This is a corner upright of a two-shelf cleanroom cart, and 600 are needed a year. Measured from the floor, it starts at 160 mm on the shoulder of a foot plug, whose 26.6 mm round spigot enters it by 25 mm, and a 4 mm cap on its upper end must finish at 710. Shelf rails 30 mm wide and 30 high butt against two adjacent faces, with their tops at 205 and 670 and raised edges up to 40 high on most of them, and should finish flush with it. It carries up to 750 N downwards. One of the three also takes a 25 mm handle tube down its bore, which can bring 200 N sideways at 217 mm above the cap. The cart is electropolished and wiped with isopropanol.

The upright has to match the rails' faces, admit a 26.6 mm spigot and conduct to the floor without a coating. Stock 304 square tube, 30 x 30 x 1.5, does all three: its 27 mm bore leaves 0.2 mm a side round the spigot.

The length is 710 - 4 - 160 = 546 mm. Bending from the handle is 200 x 217 = 43 N·m, which on a section modulus of about 1,500 mm³ gives 29 MPa, far below 304's yield of about 205 MPa. The downward 750 N adds only about 4 MPa on some 170 mm² of steel.

It is sawn square at both ends and deburred. The seam bead inside welded tube can stand higher than the 0.2 mm round the spigot, so it is ground back over the lowest 30 mm. There are no holes: rails, cap and plug are all welded to the outside, so the bore stays sealed against acid and wipes.

The part in CadQuery (millimetres):

```python
"""Post, standing on z = 0, which is 160 mm above the floor."""

import cadquery as cq

UPPER = 670
TUBE, CORNER = 30, 2
WALL = 1.5
BACK_RIM_H = 40
POST_TOP = UPPER + BACK_RIM_H
CAP_T = 4
FOOT_H = 15
CASTOR_H = 145
POST_FOOT = CASTOR_H + FOOT_H
POST_L = POST_TOP - CAP_T - POST_FOOT

bore = (
    cq.Workplane("XY")
    .rect(TUBE - 2 * WALL, TUBE - 2 * WALL)
    .extrude(POST_L)
    .edges("|Z")
    .fillet(CORNER - WALL)
)

result = (
    cq.Workplane("XY")
    .rect(TUBE, TUBE)
    .extrude(POST_L)
    .edges("|Z")
    .fillet(CORNER)
    .cut(bore)
)
```
